This fixed outer ring of a hollow robot-joint reducer holds a ring of rolling pins, both main bearings and the output seal. Heights count from the reducer's output face.

- 60 steel pins, 10 mm thick and 37.7 mm long, on a 365 mm circle, each placed within 0.015 mm. Steel discs mesh with them at gaps down to 0.007 mm.
- Two main bearing outer rings, 390 mm outside, rest on faces at 47 and 85 mm and reach to 27.5 and 104.5 mm.
- Lip seal, 392 mm outside, from 8 to 20 mm.
- Robot frame: 440 mm spigot bore, mounting face at 101 mm, 16 M12 screws on a 416 mm circle, entering from above at 129 N m.
- Torque 7,840 N m, tilting moment 20,580 N m, thrust 29,400 N.
- Grease inside must not escape past the screws.
- -10 to 60 °C.
- 5,000 a year.

The gaps at the pins rule out aluminium: at -10 °C it would shrink about 0.066 mm more than steel at the pin circle. Ductile iron follows steel closely and can be sand cast, which suits a ring with pockets at 5,000 a year.

The flange is 35 mm thick. Below it 16 lugs, 30 mm wide at the flange, continue under the screws, and the iron between them is left out, with 2.5 degrees of draft. The M12 threads are 24 mm deep in blind holes, so grease stays in. At 54 kN a screw, friction holds 16 x 54 x 0.15 x 0.208 = 27 kN m.

A band between the two bearing seats carries the pins in grooves a little under half round. Its shoulders set the bearing rings' heights. The seats are ground in one holding, and the grooves are bored last from the ground seat. Four 5.5 mm holes through the band clamp the case for that cut.

The part in build123d (millimetres):

```python
"""Case."""

import functools
import math
from build123d import *

PINS = 60
PIN_R = 182.5  # radius of the pin circle
PIN_D = 10
MID_Z = 66  # where the two discs meet; the main bearings are symmetric about it
MAIN_OD = 390
MAIN_OUTER_FOOT = 19
MAIN_GRIP = 0.07
MAIN_SEAT = MAIN_OD - MAIN_GRIP
CASE_OD, CASE_TOP, CASE_BOTTOM, CASE_EDGE = 440, 101, 8, 1.5  # the outside is an h7 spigot for the robot frame's bore
CASE_FLANGE_Z, LUG_Z = 66, 37.5  # undersides of the flange and of the lugs
LUGS, LUG_WIDTH, LUG_DRAFT, LUG_FILLET = 16, 30, 2.5, 4
CASE_WALL_R = 207  # cast wall between the lugs
SKIRT_D = 406
CASE_BOLT_R, CASE_THREAD, CASE_THREAD_DEPTH, CASE_TAP_DRILL, CASE_DRILL_DEPTH = 208, 12, 24, 10.2, 30  # M12, blind, so that no grease gets out
CASE_COUNTERSINK = 1
BAND_R = PIN_R + 0.5  # the pin grooves are a little under half round
BAND_HOLES, BAND_HOLE_D, BAND_HOLE_R = 4, 5.5, 189.5  # the case is clamped by them for its grooves; both ends lie in the grease space
SEAL_OD = 392
SEAL_WIDTH = 12
LEAD_IN = 1  # on bearing seats and spigots
HOLE_EDGE = 0.5
DRILL_POINT = 140


def polar(radius, angle):
    return radius * math.cos(math.radians(angle)), radius * math.sin(math.radians(angle))


CASE_BOLT_SPOTS = [polar(CASE_BOLT_R, 360 * k / LUGS) for k in range(LUGS)]
PIN_SPOTS = [polar(PIN_R, 360 * k / PINS) for k in range(PINS)]
BAND_HOLE_SPOTS = [polar(BAND_HOLE_R, 360 * k / BAND_HOLES + 180 / PINS) for k in range(BAND_HOLES)]


def turned(*points):
    """A body of revolution about Z through (radius, z) points."""
    with BuildPart() as body:
        with BuildSketch(Plane.XZ):
            Polygon(*points, align=None)
        revolve(axis=Axis.Z)
    return body.part


def drilled(face_z, way, d, depth, edge, core=None, core_depth=None):
    """The room of a blind hole that enters a face at face_z and runs up (way 1) or down (-1); core is a thread's tap drill."""
    core, core_depth = core or d, core_depth or depth
    point = core / 2 / math.tan(math.radians(DRILL_POINT / 2))
    steps = [(d / 2, depth), (core / 2, depth)] if core < d else []
    section = [(0, 0), (d / 2 + edge, 0), (d / 2, edge), *steps, (core / 2, core_depth), (0, core_depth + point)]
    return turned(*[(r, face_z + way * h) for r, h in section])


def bored(z0, z1, d, edge0, edge1):
    """The room of a through hole from z0 up to z1, with a chamfer at each mouth that has an edge."""
    low = [(d / 2 + edge0, z0), (d / 2, z0 + edge0)] if edge0 else [(d / 2, z0)]
    high = [(d / 2, z1 - edge1), (d / 2 + edge1, z1)] if edge1 else [(d / 2, z1)]
    return turned((0, z0), *low, *high, (0, z1))


def drafted(outline, z, height, angle):
    """An outline at z, drawn up (or down) by height; its walls lean in by angle, or out if that is negative."""
    with BuildPart() as body:
        extrude(Pos(0, 0, z) * outline, amount=abs(height), dir=(0, 0, math.copysign(1, height)))
        walls = [face for face in body.faces() if abs(face.normal_at().Z) < 0.5]
        draft(walls, Plane((0, 0, z), z_dir=(0, 0, math.copysign(1, height))), angle)
    return body.part


@functools.cache
def lug_pocket():
    """The cast pocket between two lugs, about +X."""
    half = 180 / LUGS
    with BuildSketch() as outline:
        Polygon((0, 0), polar(CASE_OD / 2 + 20, -half), polar(CASE_OD / 2 + 20, half), align=None)
        Circle(CASE_WALL_R, mode=Mode.SUBTRACT)
        with PolarLocations(CASE_WALL_R, 2, -half, 4 * half):
            Rectangle(80, LUG_WIDTH, mode=Mode.SUBTRACT)
        fillet(outline.vertices(), LUG_FILLET + 1)
    with BuildPart() as pocket:
        add(drafted(outline.sketch, CASE_FLANGE_Z, LUG_Z - CASE_FLANGE_Z - 6, -LUG_DRAFT))
        fillet(pocket.faces().sort_by(Axis.Z)[-1].edges(), LUG_FILLET)
    return pocket.part


seat_r, seal_r, outer_r, skirt_r = MAIN_SEAT / 2, SEAL_OD / 2, CASE_OD / 2, SKIRT_D / 2
seal_z = CASE_BOTTOM + SEAL_WIDTH
with BuildPart() as case:
    with BuildSketch(Plane.XZ):
        Polygon((seal_r + LEAD_IN, CASE_BOTTOM), (skirt_r - LEAD_IN, CASE_BOTTOM), (skirt_r, CASE_BOTTOM + LEAD_IN), (skirt_r, LUG_Z),
                (outer_r, LUG_Z), (outer_r, CASE_TOP - CASE_EDGE), (outer_r - CASE_EDGE, CASE_TOP),
                (seat_r + LEAD_IN, CASE_TOP), (seat_r, CASE_TOP - LEAD_IN), (seat_r, MID_Z + MAIN_OUTER_FOOT),
                (BAND_R, MID_Z + MAIN_OUTER_FOOT), (BAND_R, MID_Z - MAIN_OUTER_FOOT),  # band for the pins
                (seat_r, MID_Z - MAIN_OUTER_FOOT), (seat_r, seal_z + HOLE_EDGE), (seat_r + HOLE_EDGE, seal_z), (seal_r, seal_z),
                (seal_r, CASE_BOTTOM + LEAD_IN), align=None)
    revolve(axis=Axis.Z)
    with PolarLocations(0, LUGS, 180 / LUGS):
        add(lug_pocket(), mode=Mode.SUBTRACT)
    with Locations(*PIN_SPOTS):
        add(bored(MID_Z - MAIN_OUTER_FOOT, MID_Z + MAIN_OUTER_FOOT, PIN_D, 0, HOLE_EDGE), mode=Mode.SUBTRACT)  # half-round grooves
    with Locations(*BAND_HOLE_SPOTS):
        add(bored(MID_Z - MAIN_OUTER_FOOT, MID_Z + MAIN_OUTER_FOOT, BAND_HOLE_D, 0, 0), mode=Mode.SUBTRACT)
    with Locations(*CASE_BOLT_SPOTS):
        add(drilled(CASE_TOP, -1, CASE_THREAD, CASE_THREAD_DEPTH, CASE_COUNTERSINK, CASE_TAP_DRILL, CASE_DRILL_DEPTH), mode=Mode.SUBTRACT)

result = case.part
```
